The connector box in a robot's base has an opening in a faced wall, 114 mm high and 176 mm wide, that needs a cover; 300 a year. From the opening's centre, twelve M6 threads surround it: at 67 mm up and down, each row at 33 and 98 mm to both sides, and at 32 mm up and down on the 98 mm lines. A 2 mm rubber gasket lies between and must be squeezed to 1.6 mm all round against dust and splashes. The cover also carries a small circuit board on its inside, with M3 fixings on a 60 × 90 mm grid and 7 mm of space behind it. Crews open it to change a battery, and may kick it.

A flat sheet does this, laser-cut from mild steel and powder-coated. It measures 152 × 212 mm, which overlaps the opening by 18 to 19 mm on every side and leaves the screws about 10 mm outside its edge.

The screws are at most 66 mm apart. Over that span a 3 mm sheet stays flat enough to press the gasket evenly, and it stands a kick. The twelve holes are 6.6 mm.

For the board there are four 4.2 mm holes on the 60 × 90 mm grid. They take blind standoffs pressed in from the outside, so no screw passes through the lid and no water gets in that way. Such standoffs hold only in a hole close to size, so these four are drilled, while the rest are left as the laser cuts them.

CAD program (CadQuery, mm):

```python
"""Box lid."""

import cadquery as cq

CLEAR = {3: 3.4, 4: 4.5, 5: 5.5, 6: 6.6, 8: 9, 10: 11, 12: 13.5, 16: 17.5, 20: 22}
LID_SIZE = (152, 212)
LID_SHEET = 3.04
LID_SPOTS = [(u, v) for u in (-67, -32, 32, 67) for v in (-98, -33, 33, 98) if abs(u) > 32 or abs(v) > 33]
BOARD_HOLES = (60, 90)
STANDOFF_D = 4.2

thickness = LID_SHEET

result = (
    cq.Workplane("XY")
    .rect(*LID_SIZE)
    .extrude(thickness)
    .edges("|Z")
    .fillet(4)
    .faces(">Z")
    .workplane(origin=(0, 0, 0))
    .pushPoints(LID_SPOTS)
    .hole(CLEAR[6])
    .faces(">Z")
    .workplane(origin=(0, 0, 0))
    .rarray(*BOARD_HOLES, 2, 2)
    .hole(STANDOFF_D)
)
```
